- Returns a meter's coil to zero and carries its 0.5 mA. Each coil has two, fitted opposite ways round, so that one winds up as the other unwinds.
- Torque: 3.0 to 3.6 µNm each at 80 degrees. The zero must not creep over years.
- Inner end: soldered to a brass hub 1.4 mm in diameter.
- Outer end: soldered to the inner face of a tab, 4.5 mm from the hub's axis and in line with the inner end.
- Along the axis, other parts lie 0.7 mm below the hub's end and 0.2 mm above it.
- Frame posts stand 5.6 mm from the axis.
- Turns must never touch, since that would upset the reading.
- 0 to 50 °C, indoors.
- 400,000 a year.

Phosphor bronze conducts, solders and springs well. Rolled to 0.05 x 0.2 mm and coiled in six turns from hub to tab, it has a mean radius of 2.6 mm and a length of 2π x 2.6 x 6 = 98 mm. With E = 110 GPa, torque at 80 degrees (1.4 rad) is E·w·t³·θ/12L = 3.3 µNm, in the middle of the band.

Bending stress is E·t·θ/2L = 39 MPa, very low for this alloy. The strip is heat-set in its coiled shape, so that little stress is left from forming either. Both keep the zero from creeping.

The turns are 0.625 mm apart, with 0.57 mm of air between them. The spiral starts and ends on the same radial line, as hub and tab ask. It is flat, so one piece serves both ends of the coil: turned over, it winds the other way.

The part in CadQuery (millimetres):

```python
"""Hairspring. z runs along the hub's axis from the spring's lower face; the hub's end is at z = 0.3."""

import math

import cadquery as cq

HUB_D = 1.4
SPRING_T, SPRING_W, SPRING_TURNS = 0.05, 0.2, 6
TAB_Y = 4.5


def spring_arcs():
    """Radius and angle of each arc, from the hub out to the tab."""
    inner, outer = HUB_D / 2 + SPRING_T / 2, TAB_Y - SPRING_T / 2
    count = 2 * SPRING_TURNS
    return [(inner + (outer - inner) * i / count, 180 if 0 < i < count else 90) for i in range(count + 1)]


def spring_side(offset):
    """Start point, then the middle and end of each arc, at an offset from the centreline."""
    arcs = spring_arcs()
    step = arcs[1][0] - arcs[0][0]
    points, heading = [(0, arcs[0][0] + offset)], 90
    for i, (radius, angle) in enumerate(arcs):
        center_x = step * (i % 2)  # the half turns alternate between two centres
        for a in (heading + angle / 2, heading + angle):
            a = math.radians(a)
            points.append((center_x + (radius + offset) * math.cos(a), (radius + offset) * math.sin(a)))
        heading += angle
    return points


outside = spring_side(SPRING_T / 2)
inside = spring_side(-SPRING_T / 2)[::-1]
hub_r, tab_r = spring_arcs()[0][0], spring_arcs()[-1][0]

spring = cq.Workplane("XY").moveTo(*outside[0])
for middle, end in zip(outside[1::2], outside[2::2]):
    spring = spring.threePointArc(middle, end)
# Round end at the tab
spring = spring.threePointArc((-SPRING_T / 2, tab_r), inside[0])
for middle, end in zip(inside[1::2], inside[2::2]):
    spring = spring.threePointArc(middle, end)
# Round end at the hub
spring = spring.threePointArc((SPRING_T / 2, hub_r), outside[0]).close()

result = spring.extrude(SPRING_W)
```
